- Holds a removable counter board down on a bracket, yet lets it slide free for cleaning.
- Datum: underside of the board, 18 mm plywood with a Ø3 pilot hole on the part's axis, for a 4.2 mm screw.
- The bracket's flange is 3 mm thick and lies against the board. Its slot is 8.5 wide, open at one edge, with its round end centred on the axis.
- Below the flange, the bracket's upright stands 13.5 mm from the axis, with a 3 mm inside bend.
- One M5 screw, from above through the board into a bracket, keeps the board from sliding back. It is taken out before cleaning.
- Load: someone leans on the board's corner with 100 N, which levers this point upward with about 140 N.
- Splashed with water and milk.
- 400 a year.

A headed button does both jobs: its neck slides along the slot and its head hooks under the flange. It is turned from 6061 bar, which needs no coating here.

The neck is Ø8, 0.5 less than the slot, and 3.2 long, so the 3 mm flange keeps 0.2 mm of play and, once the M5 lock screw is out, the board slides without loosening any button. The head is Ø16 × 2.5. It overlaps the flange by 3.75 mm on each side and stays clear of the bracket's bend, which starts 10.5 mm from the axis.

A Ø4.5 bore takes the wood screw, whose head bears on the button. The 140 N therefore goes through the screw into the plywood, and that thread is what needs a pull test. Chamfers of 0.4 on the head help it find its way under the flange.

The model, in FreeCAD:

```python
"""Board button, drawn head up: z = 0 is the board's underside, and z runs down from it in use."""

import FreeCAD as App
import Part
from FreeCAD import Vector

CLEAR = {2.5: 2.9, 3: 3.4, 4: 4.5, 5: 5.5, 6: 6.6}
LEAD_IN = 0.4  # chamfer on the head's edges
BEARER_T = 3
BUTTON_NECK = (8, BEARER_T + 0.2)
BUTTON_HEAD = (16, 2.5)


def turned(profile):
    points = [Vector(d / 2, 0, z) for d, z in profile]
    half = Part.Face(Part.makePolygon(points + points[:1]))
    return half.revolve(Vector(0, 0, 0), Vector(0, 0, 1), 360)


def sleeve(bore, d, z, lead=LEAD_IN):
    """The profile of a ring with broken outer edges."""
    return [(bore, z[0]), (d - 2 * lead, z[0]), (d, z[0] + lead), (d, z[1] - lead), (d - 2 * lead, z[1]), (bore, z[1])]


BOARD_BUTTON = [(CLEAR[4], 0), (BUTTON_NECK[0], 0), BUTTON_NECK, (BUTTON_HEAD[0] - 2 * LEAD_IN, BUTTON_NECK[1]),
                *sleeve(CLEAR[4], BUTTON_HEAD[0], (BUTTON_NECK[1], BUTTON_NECK[1] + BUTTON_HEAD[1]))[2:]]
profile = BOARD_BUTTON

result = turned(profile)
Part.show(result)
```
